A hollow wheel drum that rolls on a wet, ashy wall needs an end cap that turns with it on a fixed axle. Measured inward from the drum's end face, the shell's bore is 151.5 mm for 12 mm, then narrows in a cone to 150.5 at 13.5 and stays so beyond. Six countersunk M4 screws come in radially at 6.5, every 60°. The cap holds the outer ring of a 60 x 78 x 10 bearing between 9 and 19. A seal carrier, 96 in diameter, seats at 6 with eight M4 screws on an 88 circle. The joint to the shell must keep out spray to IP65. The bearing carries about 850 N, half of the greatest magnet pull. The magnet carrier, which does not turn with the drum, begins at 21.2 between diameters of 103 and 149, and a fixed flange at 27. Yearly need: 160.

Bearing seat and shell seat have to run true to each other, so the cap is turned from 6061-T6, and its pockets are milled afterwards. The rim centres in the shell at 151.4 mm. Behind it a groove with a 146.5 root takes a 2.5 mm O-ring, squeezed 20 % against the 150.5 bore.

Six pockets, 16 mm deep, take out weight and leave a 4 mm web. The rim is only 5.2 mm thick, too little for the 8.2 mm threads of the radial screws. I therefore place the six 8 mm ribs exactly behind those screws, where they also tie rim to hub. The hub is 102 mm across, so that the seal carrier's threads have metal between bearing and pockets. The bearing rests against a shoulder of 73 mm bore. Its seat is 0.03 mm over size, and retaining compound bonds the outer ring in: the magnets' pull travels round this ring as the drum turns, and would make a loose one creep. Pocket corners have a 4.5 mm radius for the cutter.

The model, in build123d:

```python
"""Outer cap."""

import math
from build123d import *

DRUM_GAP = 17
BAND_L = 13
RIM_SCREWS = 6
SHELL_BORE = 150.5
CAP_SEAT = 151.5
CAP_STEP = 12
CAP_L = 20
RIM_BORE, RIB_W, RIB_SUNK, DISH, CAP_HUB = 141, 8, 2, 16, 6
SEAL_CAP_D = 96
SEAL_PCD = 88
BEARING_D = 78
BEARING_Z = 26
PITCH = {2: 0.4, 2.5: 0.45, 3: 0.5, 4: 0.7, 5: 0.8, 6: 1, 8: 1.25, 12: 1.75}
X = Vector(1, 0, 0)
Z = Vector(0, 0, 1)
DOWN = (Align.CENTER, Align.CENTER, Align.MAX)


def polar(r, angle):
    return r * math.cos(math.radians(angle)), r * math.sin(math.radians(angle))


def spots(points, out):
    """Places on a face whose outward normal is out."""
    return [Plane(p, z_dir=out).location for p in points]


def bolt_circle(d, count, z, out, start=0):
    return spots([(*polar(d / 2, start + k * 360 / count), z) for k in range(count)], out)


def radial(r, angles, heights):
    return [Rot(0, 0, a) * Plane((r, 0, z), z_dir=X).location for z in heights for a in angles]


def sunk(places, depth):
    return [p * Pos(0, 0, -depth) for p in places]


def drill(places, d, depth, above=0):
    with Locations(*sunk(places, -above)):
        Cylinder(d / 2, depth + above, align=DOWN, mode=Mode.SUBTRACT)


def tap(places, m, depth):
    """A blind thread, with the core hole that the tap needs under it."""
    drill(places, m, depth)
    drill(places, m - PITCH[m], depth + 1.6 * PITCH[m])


def profile(*corners):
    """Half section of a turned piece, through corners (diameter, z) or (diameter, z, chamfer)."""
    plain, points = [Vector(c[0] / 2, c[1]) for c in corners], []
    for k, (corner, p) in enumerate(zip(corners, plain)):
        beside = (plain[k - 1], plain[(k + 1) % len(plain)])
        points += [p + (q - p).normalized() * corner[2] for q in beside] if len(corner) > 2 else [p]
    with BuildSketch(Plane.XZ) as section:
        Polygon(*points, align=None)
    return section.sketch


RIM_ANGLES = [k * 360 / RIM_SCREWS for k in range(RIM_SCREWS)]


def cap_rim():
    """An end cap's corners from its outer face at z = 0, over the seat and the O-ring's groove, to its inner face."""
    seat, nose, root = CAP_SEAT - 0.1, SHELL_BORE - 0.1, SHELL_BORE - 4
    return [(RIM_BORE, RIB_SUNK), (RIM_BORE, 0, 0.5), (seat, 0, 0.5), (seat, CAP_STEP), (nose, CAP_STEP), (nose, CAP_STEP + 2), (root, CAP_STEP + 2),
            (root, CAP_STEP + 5.5), (nose, CAP_STEP + 5.5), (nose, CAP_L, 0.8)]


def cap_pockets(hub):
    with BuildSketch() as pockets:
        Circle(RIM_BORE / 2)
        Circle(hub / 2, mode=Mode.SUBTRACT)
        with PolarLocations(RIM_BORE / 4, RIM_SCREWS):
            Rectangle(RIM_BORE / 2 + 2, RIB_W, mode=Mode.SUBTRACT)
        fillet(pockets.vertices(), 4.5)
    return pockets.sketch


seat = BEARING_Z - DRUM_GAP
with BuildPart() as cap:
    revolve(profile(*cap_rim(), (BEARING_D + 0.03, CAP_L, 0.5), (BEARING_D + 0.03, seat), (BEARING_D - 5, seat), (BEARING_D - 5, CAP_HUB), (SEAL_CAP_D + 0.05, CAP_HUB),
                    (SEAL_CAP_D + 0.05, RIB_SUNK, 0.5)), Axis.Z)
    extrude(cap_pockets(SEAL_CAP_D + 6), DISH, mode=Mode.SUBTRACT)
    tap(bolt_circle(SEAL_PCD, 8, CAP_HUB, -Z, 22.5), 4, 7.5)
    tap(radial(CAP_SEAT / 2, RIM_ANGLES, [BAND_L / 2]), 4, 8.2)

result = cap.part
```
